This is the fixed beam of a driven linear axis, 563 mm long between its end blocks. We need 400 a year, and other lengths to order.

Datum: x from the rail's middle, z from the screw's axis.
- Rail: 15 mm wide, underside at z = 21.5, located against its left flank. Its M4 screws pull on a loose steel strip, 10 × 3.5 mm, whose top lies 1.3 below the rail.
- Screw at x = 4. Its nut and carrier sweep a 26 mm circle.
- A 5 mm fin leaves to the right; the part it drives passes at x = 23.
- A 12 × 0.15 mm steel band covers the fin's way, held by two magnetic strips 2 × 1.5 mm.
- End blocks: M4 screws at (±15.5, ±15.5), 3 mm dowels at (9.5, ±17.5). They reach z = -22.2 and must clear the machine.
- Slot-5 hammer nuts underneath and on the left.

Loads: 790 N along, 28 N m roll. Chips fall on it.

A constant section with many slots, in lengths cut to order, calls for an extrusion: 6063-T6, anodised, 45 × 45 mm. The base at z = -22.5 leaves the end blocks 0.3 mm clear of the machine, and the right face passes 0.5 mm inside the driven part.

The bore is 27 mm, which leaves 0.5 mm round the 26 mm circle. It is extruded closed. The 6 mm slot is cut first, because opening the tube frees the stress left from extrusion and lets it warp a little. Rail seat and ends are milled after that, so that they stay true.

The seat is 1 mm deep and 15.2 wide, so the rail can be pushed against its left flank. Under it, the strip's slot leaves 2.7 mm of wall above the bore; the T-slot underneath leaves 3.

The band lies in a recess 0.3 mm deep, below the outer face, and overlaps the slot by 3 mm on each side. The magnet grooves are 1.7 mm deep, which keeps the strips 0.2 below the band. Four screw ports run the full length and are tapped 12 mm deep at the ends.

The part in CadQuery (millimetres):

```python
"""Profile."""

import cadquery as cq

PITCH = {3: 0.5, 4: 0.7, 6: 1.0, 10: 1.5, 20: 1.0}
LEAD_IN = 0.3  # chamfer of tapped and reamed mouths
SIZE = 45
HALF = SIZE / 2
LENGTH = 563
CORNER_R = 2.5
GROOVE_AT, GROOVE_W, GROOVE_DEPTH = 18, 2, 1.5
AXIS_X = 4  # the screw lies toward the slot
BORE_D = 27
SLOT_W = 6
T_MOUTH, T_LIP = 5.5, 1.8  # for slot 5 hammer nuts, which go in through the mouth: the end blocks close the slots
T_WIDTH, T_DEPTH = 10.8, 6
SEAT_DEPTH, SEAT_PLAY = 1, 0.2  # the rail lies in a milled groove, against its left flank
SEAT_Z = HALF - SEAT_DEPTH
STRIP_LIP, STRIP_SLOT_DEPTH = 1.3, 5.3  # the nut strip's slot under the seat
PORT_AT, PORT_THREAD_DEPTH = 15.5, 12  # M4 screw ports
PORTS = [(i * PORT_AT, k * PORT_AT) for i in (-1, 1) for k in (-1, 1)]
DOWELS = [(9.5, k * 17.5) for k in (-1, 1)]
DOWEL_D = 3
DOWEL_DEPTH = 7
RECESS_W, RECESS_DEPTH = 12.6, 0.3
BAND_X = HALF - RECESS_DEPTH
MAGNET_GROOVE_W = 2.2
MAGNET_GROOVE_DEPTH = 1.7
MAGNET_AT = (RECESS_W - MAGNET_GROOVE_W) / 2
RAIL_W = 15

FRONT = cq.Plane(origin=(0, 0, 0), xDir=(1, 0, 0), normal=(0, -1, 0))
BACK = cq.Plane(origin=(0, LENGTH, 0), xDir=(1, 0, 0), normal=(0, 1, 0))


def spin(angle):
    """A turn in the cross-section's plane."""
    return cq.Location((0, 0, 0), (0, 0, 1), angle)


def t_slot(lip, depth):
    """A T-slot in a face at y = 0, which looks toward +y."""
    return (
        cq.Sketch()
        .push([(0, -(lip + depth) / 2)])
        .rect(T_WIDTH, depth - lip)
        .reset()
        .vertices()
        .fillet(0.4)
        .reset()
        .rect(T_MOUTH, 2 * (depth - 1))
        .clean()
    )


groove = cq.Sketch().rect(2 * GROOVE_DEPTH, GROOVE_W).vertices().fillet(0.6).reset()
grooves = [
    groove.moved(spin(angle) * cq.Location((HALF, y, 0)))
    for angle in (0, 90, 180, 270)
    for y in (-GROOVE_AT, GROOVE_AT)
]
side_slot = t_slot(T_LIP, T_DEPTH)
slots = [
    side_slot.moved(cq.Location((-HALF, 0, 0)) * spin(90)),  # left and underside
    side_slot.moved(cq.Location((0, -HALF, 0)) * spin(180)),
    t_slot(STRIP_LIP, STRIP_SLOT_DEPTH).moved(cq.Location((0, SEAT_Z, 0))),
]

# As extruded: the bore is closed; the rail's seat and the slot are milled afterwards.
profile = (
    cq.Workplane(FRONT)
    .rect(SIZE, SIZE)
    .extrude(-LENGTH)
    .edges("|Y")
    .fillet(CORNER_R)
    .cut(cq.Workplane(FRONT).placeSketch(*grooves).extrude(-LENGTH))
    .cut(cq.Workplane(FRONT).placeSketch(*slots).extrude(-LENGTH))
    .pushPoints([(AXIS_X, 0)])
    .circle(BORE_D / 2)
    .cutBlind(-LENGTH)
    # the band lies in a recess, on two magnetic strips
    .pushPoints([(HALF, 0)])
    .rect(2 * RECESS_DEPTH, RECESS_W)
    .cutBlind(-LENGTH)
    .pushPoints([(BAND_X, -MAGNET_AT), (BAND_X, MAGNET_AT)])
    .rect(2 * MAGNET_GROOVE_DEPTH, MAGNET_GROOVE_W)
    .cutBlind(-LENGTH)
    .pushPoints(PORTS)
    .circle((4 - PITCH[4]) / 2)
    .cutBlind(-LENGTH)
)

# the fin's slot and the rail's seat
profile = (
    profile.pushPoints([(HALF, 0)])
    .rect(HALF, SLOT_W)
    .cutBlind(-LENGTH)
    .pushPoints([(SEAT_PLAY / 2, HALF)])
    .rect(RAIL_W + SEAT_PLAY, 2 * SEAT_DEPTH)
    .cutBlind(-LENGTH)
)

for end in (FRONT, BACK):
    profile = (
        profile.copyWorkplane(cq.Workplane(end))
        .pushPoints(PORTS)
        .cskHole(4, 4 + 2 * LEAD_IN, 90, depth=PORT_THREAD_DEPTH)
        .pushPoints(DOWELS)
        .cskHole(DOWEL_D, DOWEL_D + 2 * LEAD_IN, 90, depth=DOWEL_DEPTH)
    )

result = profile
```
